Container for a lithium iron phosphate cell. In use its broad faces are clamped against identical cells, every second one turned 180° about the vertical. Heights are from the base.

- Contents: a block 97.2 × 33.3 mm at its foot, all four sides leaning out 0.5°, lowered in from above with 0.3 to 0.7 mm of play a side.
- Lid: 112 × 45.5 × 3 mm, top face at 266 mm, with a skirt 6 mm deep that will be made to fit the opening.
- Broad contact faces 48 mm apart and parallel; they must locate the next cell and let air rise between.
- Seven straps a side, 16 × 1 mm, at 36 mm pitch, lowest centred at 25 mm, not standing out past the 112 mm width.
- Gas pressure up to 0.36 MPa, only while clamped.
- Carbonate electrolyte inside; −20 to 55 °C; must insulate electrically.
- 100,000 a year.

The contents taper by 0.5° a side, which is also the draft that a 260 mm core needs. Polypropylene insulates, resists the electrolyte and moulds in one shot.

The broad wall follows the core at 3.3 to 3.4 mm. A flat outside would thicken it to 5.6 mm at the floor. Four ribs and two edge lands reach out to the parallel 48 mm instead, and leave air channels.

One land carries a tongue 3.6 × 108 × 1.4 mm, the other a groove with 0.2 mm play a side. The rear face repeats the front turned by 180°, so turned cells still key together.

Strap seats are 2 mm deep and 17 mm wide at the floor. The bands between them would make lumps, so the inside corners are relieved and six slots core the lowest bands from below. The relief leaves 1.8 mm at the mouth's corners, the thinnest wall to watch in the pressure test.

The model, in CadQuery:

```python
"""Case."""

from math import radians, tan
import cadquery as cq

WIDTH, THICK, HEIGHT = 112, 48, 266
NECK = 45.5  # thickness above the ribs
CORNER = 1.5
STRAPS, STRAP_PITCH, STRAP_W, STRAP_DEEP = 7, 36, 18.5, 2
RIBS, RIB_PITCH, RIB_W, RIB_TIP, FLANK = 4, 17.8, 7.6, 4.5, 20
CREST_FROM, CREST_TO, RAMP = 20, 236, 16
PANEL_W, PANEL_FLARE = 84, 4
KEY_X, KEY_L, KEY_W, KEY_H, KEY_PLAY = 48.8, 108, 3.6, 1.4, 0.2
WALL, END_WALL, FLOOR, DRAFT, MOUTH_R = 3.3, 2.7, 3.5, 0.5, 2.6
RELIEF, END_RELIEF, RELIEF_W, RELIEF_FLANK = 1.5, 0.7, 6.5, 30
CORING_L, CORING_W, CORING_PITCH, CORING_DEEP, CORING_IN = 13, 2.2, 15.5, 13, 3.4
LID_T = 3
CASE_H = HEIGHT - LID_T


def slope(angle):
    return tan(radians(angle))


def wall_y(z):
    """The broad wall's outside, which follows the core's draft."""
    return NECK / 2 - (CREST_TO + RAMP - z) * slope(DRAFT)


def room(z):
    """Clear length and width inside the case at height z."""
    inset = (HEIGHT - z) * slope(DRAFT)
    return WIDTH - 2 * (STRAP_DEEP + END_WALL + inset), NECK - 2 * (WALL + inset)


def rib():
    """One rib of the rear face, running out to a point at both ends."""
    deep = THICK / 2 - wall_y(0)
    sections = [
        cq.Sketch()
        .trapezoid(crest + 2 * deep * slope(FLANK), deep, 90 - FLANK)
        .vertices(">Y")
        .fillet(CORNER)
        .moved(cq.Location((0, y - deep / 2, z)))
        for z, y, crest in (
            (CREST_FROM - RAMP, wall_y(0), RIB_TIP),
            (CREST_FROM, THICK / 2, RIB_W),
            (CREST_TO, THICK / 2, RIB_W),
            (CREST_TO + RAMP, wall_y(CREST_TO), RIB_TIP),
        )
    ]
    return cq.Workplane("XY").placeSketch(*sections).loft(ruled=True)


def panel():
    """The sunken field between the rear face's edge lands, flared at the foot."""
    deep = THICK / 2 - wall_y(0) + CORNER
    sections = [
        cq.Sketch()
        .trapezoid(wide, deep, 90 + FLANK)
        .moved(cq.Location((0, wall_y(z) + deep / 2, z)))
        for z, wide in (
            (0, PANEL_W + 2 * PANEL_FLARE),
            (CREST_FROM, PANEL_W),
            (CREST_TO + RAMP, PANEL_W),
        )
    ]
    return cq.Workplane("XY").placeSketch(*sections).loft(ruled=True)


def rounded(length, width, radius):
    return cq.Sketch().rect(length, width).vertices().fillet(radius).reset()


def mouth(z):
    """The case's opening at height z. Its corners are relieved, where lands and bands would make a lump."""
    long, wide = room(z)
    outer_l, outer_w = long + 2 * END_RELIEF, wide + 2 * RELIEF
    inset = (CASE_H - z) * slope(DRAFT)
    # the reliefs' flanks are drafted like the walls, and meet them in sharp corners
    relief_w = RELIEF_W - inset - inset * slope(RELIEF_FLANK / 2)
    outline = rounded(outer_l, outer_w, MOUTH_R - inset)
    for side in (1, -1):
        outline = (
            outline.push([(0, -side * (outer_w - RELIEF) / 2)])
            .trapezoid(outer_l - 2 * relief_w, RELIEF, RELIEF_FLANK, angle=90 - 90 * side, mode="s")
            .reset()
            .push([(side * (outer_l - END_RELIEF) / 2, 0)])
            .trapezoid(outer_w - 2 * relief_w, END_RELIEF, RELIEF_FLANK, angle=90 * side, mode="s")
            .reset()
        )
    return outline.moved(cq.Location((0, 0, z)))


one_rib, field = rib(), panel()
opening = cq.Workplane("XY").placeSketch(mouth(FLOOR), mouth(CASE_H)).loft(ruled=True)

profile = [(THICK / 2, 0), (THICK / 2, CREST_TO), (NECK / 2, CREST_TO + RAMP), (NECK / 2, CASE_H)]
part = (
    cq.Workplane("YZ")
    .polyline(profile + [(-y, z) for y, z in reversed(profile)])
    .close()
    .extrude(WIDTH / 2, both=True)
)

# strap seats between the bands
seats = cq.Sketch()
for side in (1, -1):
    seats = (
        seats.push([
            (side * (WIDTH - STRAP_DEEP) / 2, HEIGHT / 2 + (i - (STRAPS - 1) / 2) * STRAP_PITCH)
            for i in range(STRAPS)
        ])
        .trapezoid(STRAP_W, STRAP_DEEP, 90 - FLANK, angle=90 * side)
        .reset()
    )
part = part.cut(cq.Workplane("XZ").placeSketch(seats).extrude(THICK, both=True))
part = part.faces("|X").edges("not |Y").fillet(CORNER)

# the rear face repeats the front
for turn in (0, 180):
    part = part.cut(field.rotate((0, 0, 0), (0, 0, 1), turn))
    for i in range(RIBS):
        x = (i - (RIBS - 1) / 2) * RIB_PITCH
        part = part.union(one_rib.translate((x, 0, 0)).rotate((0, 0, 0), (0, 0, 1), turn))

# a tongue and a groove key each face to the next cell or a grooved end plate
for side in (1, -1):
    crest = cq.Plane(origin=(0, -side * THICK / 2, HEIGHT / 2), xDir=(side, 0, 0), normal=(0, -side, 0))
    tongue = (
        cq.Workplane(crest)
        .pushPoints([(-KEY_X, 0)])
        .placeSketch(rounded(KEY_W, KEY_L, 1))
        .extrude(KEY_H, taper=FLANK / 2)
    )
    groove = (
        cq.Workplane(crest)
        .pushPoints([(KEY_X, 0)])
        .placeSketch(rounded(KEY_W + 2 * KEY_PLAY, KEY_L + 4 * KEY_PLAY, 1))
        .extrude(-KEY_H - KEY_PLAY, taper=FLANK / 2)
    )
    part = part.union(tongue).cut(groove)

part = part.cut(opening)

# the lowest bands are cored from below
part = part.cut(
    cq.Workplane("XY")
    .rarray(WIDTH - 2 * CORING_IN, CORING_PITCH, 2, 3)
    .slot2D(CORING_L, CORING_W, 90)
    .extrude(CORING_DEEP, taper=2)
)

result = part
```
